- Closes the dust box on a router's head, and carries four air cylinders that shut the dust inlets below.
- Datum: centre of the box's top; x across, y to the rear.
- Box: 580 x 230 mm, plus a 6 mm plate at each end. M4 nuts sit in its turned-in edges at x = ±163 and ±272, y = ±101.
- Cylinders: ISO 15552, bore 50, 65 mm square, rods down, at x = ±88 and ±238, y = -40. Collar 40 mm; four M8 on a 46.5 mm square, screwed from inside the box.
- Outlet: a steel tube, 120 mm with a 2 mm wall, welded on top at x = 0, y = 35.
- Load: each cylinder can lift the lid with 1.18 kN as its inlet shuts.
- 150 a year.

Here the lid is a machine part more than a cover. The weakest section runs through the outlet's hole, midway between the screws at x = ±163. The two inner cylinders push up together, each 75 from those screws: 1178 x 75 = 88 N m. Beside the hole 230 - 116 = 114 mm of plate is left. At 5 mm thick its modulus is 114 x 5² / 6 = 475 mm³, so the stress is 186 MPa against a yield of 235, without counting the welded tube. In 2 mm sheet it would be over six times that, and the lid would bend for good.

So it is 5 mm S235 plate, flat and laser-cut in one go, with no machining. It is 592 x 230, and covers the end plates too.

The outlet's hole is 116 across, the tube's bore, so dust meets no ledge. Eight 5.5 mm holes give the M4 screws some play, because the nuts sit in bent sheet. If all four cylinders push, the inner front screws hold most: at least 1178 x (1 + 34 / 109) x 141 / 202 = 1080 N each.

The part in build123d (millimetres):

```python
"""Collector lid. The origin is the centre of the box's underside, 99 below the brief's datum, so the lid lies at z = 99 to 104."""

from build123d import *

RIGHT = (1, 0, 0)
BACK = (0, 1, 0)
UP = (0, 0, 1)
DOWN = (0, 0, -1)


def pm(size, middle=0):
    return (middle - size, middle + size)


def grid(xs, ys, zs):
    xs, ys, zs = (v if isinstance(v, (list, tuple)) else [v] for v in (xs, ys, zs))
    return [(x, y, z) for x in xs for y in ys for z in zs]


def mid(span):
    return (span[0] + span[1]) / 2


def long(span):
    return span[1] - span[0]


CLEAR = {3: 3.4, 4: 4.5, 5: 5.5, 6: 6.6, 8: 9, 10: 11, 12: 13.5}
CYLINDERS = {50: dict(e=65, body=106, cap=33, holes=46.5, screw=8, collar=40, nose=26.8, rod=20, out=37, thread=16, pitch=1.5, stud=32, port=13.16),  # ISO 15552
             32: dict(e=47, body=94, cap=28, holes=32.5, screw=6, collar=30, nose=18, rod=12, out=26, thread=10, pitch=1.25, stud=22, port=9.73)}
BIG = CYLINDERS[50]
BACKPLATE_W = 580
STAY_T = 6
COLLECTOR_Y, COLLECTOR_Z, COLLECTOR_LID_T = (2465, 2695), (1951, 2050), 5
COLLECTOR_SCREWS = grid((-272, -163, 163, 272), pm(long(COLLECTOR_Y) / 2 - 14, mid(COLLECTOR_Y)), COLLECTOR_Z[1])
GATE_XS = (-238, -88, 88, 238)
HOSE_Y = 2540
GATE_FACE_Z = COLLECTOR_Z[1] + COLLECTOR_LID_T
OUTLET = (120, 2, 60)
OUTLET_Y = 2615


def about(point):
    """Makes this point the part's origin."""
    return Locations(-Vector(point))


def frame(origin, z=UP, x=None):
    return Location(Plane(origin, x_dir=x, z_dir=z))


def seats(points, way, at=Location()):
    return [at * frame(p, way) for p in points]


def holes(points, way, d, depth):
    """Holes from the face that looks toward way."""
    with Locations(*seats(points, way)):
        Cylinder(d / 2, depth, align=(Align.CENTER, Align.CENTER, Align.MAX), mode=Mode.SUBTRACT)


def outline(corners):
    """A closed sketch through corners (u, v) or (u, v, radius)."""
    with BuildSketch() as sketch:
        Polygon(*[c[:2] for c in corners], align=None)
        for c in corners:
            if len(c) > 2:
                fillet(sketch.vertices().sort_by_distance((c[0], c[1], 0))[0], c[2])
    return sketch.sketch


def oblong(us, vs, r):
    return outline([(us[0], vs[0], r), (us[1], vs[0], r), (us[1], vs[1], r), (us[0], vs[1], r)])


def prism(sketch, axis, span, mode=Mode.ADD):
    """Extrudes a sketch along X (drawn in y, z), Y (drawn in x, z) or Z."""
    plane, way = {"X": (Plane.YZ, RIGHT), "Y": (Plane.XZ, BACK), "Z": (Plane.XY, UP)}[axis]
    add(extrude(Pos(Vector(way) * span[0]) * (plane * sketch), amount=long(span), dir=way, mode=Mode.PRIVATE), mode=mode)


def cylinder_screws(xs, y, z, size=BIG):
    return [p for x in xs for p in grid(pm(size["holes"] / 2, x), pm(size["holes"] / 2, y), z)]


COLLECTOR_DATUM = (0, mid(COLLECTOR_Y), COLLECTOR_Z[0])

t = COLLECTOR_LID_T
with BuildPart() as lid, about(COLLECTOR_DATUM):
    prism(oblong(pm(BACKPLATE_W / 2 + STAY_T), COLLECTOR_Y, 3), "Z", (COLLECTOR_Z[1], GATE_FACE_Z))
    holes(grid(GATE_XS, HOSE_Y, GATE_FACE_Z), UP, BIG["collar"] + 0.5, t)
    holes(cylinder_screws(GATE_XS, HOSE_Y, GATE_FACE_Z), UP, CLEAR[8], t)
    holes([(0, OUTLET_Y, GATE_FACE_Z)], UP, OUTLET[0] - 2 * OUTLET[1], t)
    holes(COLLECTOR_SCREWS, DOWN, 5.5, t)

result = lid.part
```
